We need the middle shaft of a two-stage spur gearbox that turns a forging manipulator's tongs. Distances run along the shaft from the inner face of the gearbox wall.

- Bearings: two spherical roller bearings, 50 × 90 × 23 mm, one from −23 to 0 and one from 149.5 to 172.5.
- Wheel: 50 mm wide, from 8 to 58, pitch diameter 252 mm, driven from above.
- Pinion: 75 mm wide, from 68 to 143, pitch diameter 150 mm, driving a gear below.

Both gears have a 60 mm bore and a keyway for an 18 × 11 × 45 mm key. They go on from opposite ends.

Peak torque is 2,130 N m in either direction, at up to 78 rpm, with sudden reversals when the hammer strikes. The shaft runs in gear oil. One per machine, six machines a year.

Reversing shocks would soon hammer a key loose if it carried the torque alone. So the gear seats are turned to 60.09 mm for the 60 mm bores. By calculation, at a friction of 0.12, that press fit holds over twice the 2,130 N m, and the keys are a safeguard.

The wheel's teeth push with 16.9 kN and the pinion's with 28.4 kN, both to the same side. The rear bearing takes about 24 kN, which bends the shaft by 1.3 kN m at the pinion. Counting only the 53 mm left under the keyway, bending and torsion together come to about 156 MPa. Tempered 42CrMo4 bar bears that with ample room for shocks.

A 72 mm collar, 10 mm wide, separates the gears and gives each a shoulder to be pressed against. The journals are 50.02 mm, and the steps up to the seats locate both bearings. The two keyways lie in line, so they are milled in one setting.

The model, in CadQuery:

```python
"""Countershaft. z runs along the shaft toward the rear bearing; the inner face of the gearbox wall lies at z = 440 (CASE_Y)."""

import cadquery as cq

BUSH_PRESS = 0.09
GEAR_WALL_Y = 380
GEAR_WALL_T = 60
CASE_T = 149.5
CASE_Y = GEAR_WALL_Y + GEAR_WALL_T
COUNTER_BEARING = (50, 90, 23)
FIRST_Y, FIRST_W, SECOND_Y, SECOND_W = 448, 50, 508, 75
COUNTER_D = 60
COUNTER_KEY = (18, 11)


def turned(diameter, start, end, chamfer):
    """A round piece from z = start to z = end, chamfered at both ends."""
    return (
        cq.Workplane("XY", origin=(0, 0, start))
        .circle(diameter / 2)
        .extrude(end - start)
        .edges("%CIRCLE")
        .chamfer(chamfer)
    )


def keyway_floor(diameter, key):
    return diameter / 2 - round(0.6 * key[1])


COUNTER_KEY_L = 45
COUNTER_KEY_YS = (FIRST_Y + FIRST_W / 2, SECOND_Y + SECOND_W / 2)

journal, seat, rear = COUNTER_BEARING[0] + 0.02, COUNTER_D + BUSH_PRESS, CASE_Y + CASE_T  # the journals are m6
shaft = (
    turned(journal, CASE_Y - COUNTER_BEARING[2], rear + COUNTER_BEARING[2], 1)
    .union(turned(seat, CASE_Y, rear, 1))
    .union(turned(72, FIRST_Y + FIRST_W, SECOND_Y, 0.5))
)
keyways = (
    cq.Workplane(cq.Plane(origin=(keyway_floor(COUNTER_D, COUNTER_KEY), 0, 0), xDir=(0, 0, 1), normal=(1, 0, 0)))
    .pushPoints([(y, 0) for y in COUNTER_KEY_YS])
    .slot2D(COUNTER_KEY_L, COUNTER_KEY[0])
    .extrude(COUNTER_KEY[1])
)

result = shaft.cut(keyways)
```
